Two of these carry the rear of a 39 kg washer whose engine shakes it, so 40,000 are needed a year. At rest each bears about 85 N, on paving, wet concrete or a shed floor, with oil drips and sun.

The foot fits under a flat steel flange 2 mm thick. The flange's underside must be 20 mm above the floor, or the deck won't stand level on its wheels.

An M6 x 16 screw comes from below through a 6.6 mm hole, with a washer 18 mm across and 1.6 mm thick. Its head is 10 mm across and 6 mm high. The lock nut on top of the flange is 7 mm high. No metal may touch the floor.

The screw's length sets the inside. Of its 16 mm, the nut takes 7, the flange 2 and the washer 1.6, which leaves about 5 mm for the rubber that it clamps. So the foot is a cup 20 mm high with a 5 mm floor. The screw's head ends 12.6 mm below the flange, 7.4 mm clear of the ground.

The sole is a ring from 44 to 60 mm across, about 1,300 mm². Under 85 N that is 0.065 MPa, so the rubber hardly sinks and the deck stays level.

EPDM stands sun and water; oil drips would swell it in time, which I accept for a cheap piece that one screw releases. It is compression moulded with the parting at the flat back. The outside tapers from 64 to 62 mm and the hollow widens toward the sole, so it leaves the mould without side cores.

CAD program (OpenSCAD, mm):

```openscad
// Foot. A rubber cup with a cored sole; the screw bears on a washer in its middle.

$fn = 96;

FOOT_D = 64;
FOOT_H = 20;
FOOT_SEAT = 5;
FOOT_HOLE = 6.6;

// [diameter, z]
points = [
    [FOOT_HOLE, 0],
    [FOOT_D, 0],
    [FOOT_D - 2, -FOOT_H + 1],
    [FOOT_D - 4, -FOOT_H],
    [FOOT_D - 20, -FOOT_H],
    [FOOT_D - 23, -FOOT_SEAT - 2],
    [FOOT_D - 27, -FOOT_SEAT],
    [FOOT_HOLE, -FOOT_SEAT]
];

module foot() {
    rotate_extrude()
        polygon([for (p = points) [p[0] / 2, p[1]]]);
}

foot();
```
